- Closes one long side of a low, driverless pallet carrier and ties its cross plates together. Heights are from the ground, lengths from mid-side.
- Four cross plates end here, at ±192.5 and ±467.5 mm, each with M8 threads at heights 94 and 159.
- Two plates behind the wall bring the heat of a motor driver each. M6 threads at ±32 and ±156, heights 70 and 172.
- Roof plates over the wheels: M6 threads at ±398, height 182.
- Wheels at ±330, axle height 76, top at 164 at full spring travel. Their carriers are 220 wide. The upper part of each wheel must be reachable from outside, with a key and for cleaning.
- Worst load: 2,450 N downward at mid-side, between the inner cross plates.
- Room: heights 45 to 194, length 950.
- Building site, grit and knocks. 20 a year.

This wall has to tie, cool and still leave the wheels open. A flat plate does all three, so I laser-cut it from 6 mm 6061, which also spreads the drivers' heat. It is 950 x 140 mm.

If the wall took the whole 2,450 N over the 385 mm between the inner cross plates, the moment would be 236 N m. On a section of 6 x 140 mm that is 12 MPa.

Each wheel gets a window of 240 x 88 mm, from axle height up to the wheel's highest point. It leaves 10 mm beside the carrier at each end. A strip of 30 mm stays above it and 22 mm below, and the corners have 8 mm radii so that no crack starts there.

Eight 9 mm holes take the M8 ties and eight of 6.6 mm the heat plates' screws. The two roof screws are countersunk. Red powder coat protects the outside.

The part in build123d (millimetres):

```python
"""Side wall."""

from build123d import *

Y = Vector(0, 1, 0)
Z = Vector(0, 0, 1)
SIDES = (-1, 1)
CLEARANCE = {3: 3.4, 4: 4.5, 5: 5.5, 6: 6.6, 8: 9}
SUNK_HEAD = 2.24  # ISO 10642 head, times the thread
LENGTH = 950
WALL_Z0, WALL_Z1 = 54, 194
SIDE_T, PLATE_T = 6, 15
END_X = LENGTH / 2
INNER_X = END_X - PLATE_T
WHEEL_X = 330
BAY_L = 2 * (INNER_X - WHEEL_X)
CROSS_X = WHEEL_X - BAY_L / 2 - PLATE_T / 2
WINDOW, WINDOW_Z, CORNER_R = (240, 88), 120, 8
TIE_Z = (94, 159)  # the large screws of the side walls
ROOF_SCREW_Z = 182
ROOF_SCREW_U = 68
HEAT_X = 94
HEAT_SCREW_U = 62
HEAT_SCREW_Z = (70, 172)


def at(x, y, z, way=Z, across=None):
    """A place whose z axis points along way; a hole or a screw goes in against it."""
    return Plane((x, y, z), x_dir=across, z_dir=way).location


def drill(d, depth, places):
    with Locations(*places):
        Cylinder(d / 2, depth, align=(Align.CENTER, Align.CENTER, Align.MAX), mode=Mode.SUBTRACT)


def clear(m, depth, places):
    drill(CLEARANCE[m], depth, places)


def countersink(m, depth, places):
    clear(m, depth, places)
    r = SUNK_HEAD * m / 2
    with Locations(*places):
        Cone(1, r, r - 1, align=(Align.CENTER, Align.CENTER, Align.MAX), mode=Mode.SUBTRACT)


ALONG = Plane.XZ  # the wall is sketched upright: (x, z)
SIDE_TIES = [at(s * x, 0, z, -Y) for s in SIDES for x in (CROSS_X, END_X - PLATE_T / 2) for z in TIE_Z]
SIDE_ROOF_SCREWS = [at(s * (WHEEL_X + ROOF_SCREW_U), 0, ROOF_SCREW_Z, -Y) for s in SIDES]
HEAT_SCREWS = [at(s * HEAT_SCREW_U, 0, z, -Y) for s in SIDES for z in HEAT_SCREW_Z]
SIDE_HEAT_SCREWS = [Pos(s * HEAT_X, 0, 0) * p for s in SIDES for p in HEAT_SCREWS]

with BuildPart() as wall:
    with BuildSketch(ALONG):
        with Locations((0, (WALL_Z0 + WALL_Z1) / 2)):
            Rectangle(LENGTH, WALL_Z1 - WALL_Z0)
        with Locations(*[(s * WHEEL_X, WINDOW_Z) for s in SIDES]):
            RectangleRounded(*WINDOW, CORNER_R, mode=Mode.SUBTRACT)
    extrude(amount=-SIDE_T)
    clear(8, SIDE_T, SIDE_TIES)
    clear(6, SIDE_T, SIDE_HEAT_SCREWS)
    countersink(6, SIDE_T, SIDE_ROOF_SCREWS)

result = wall.part
```
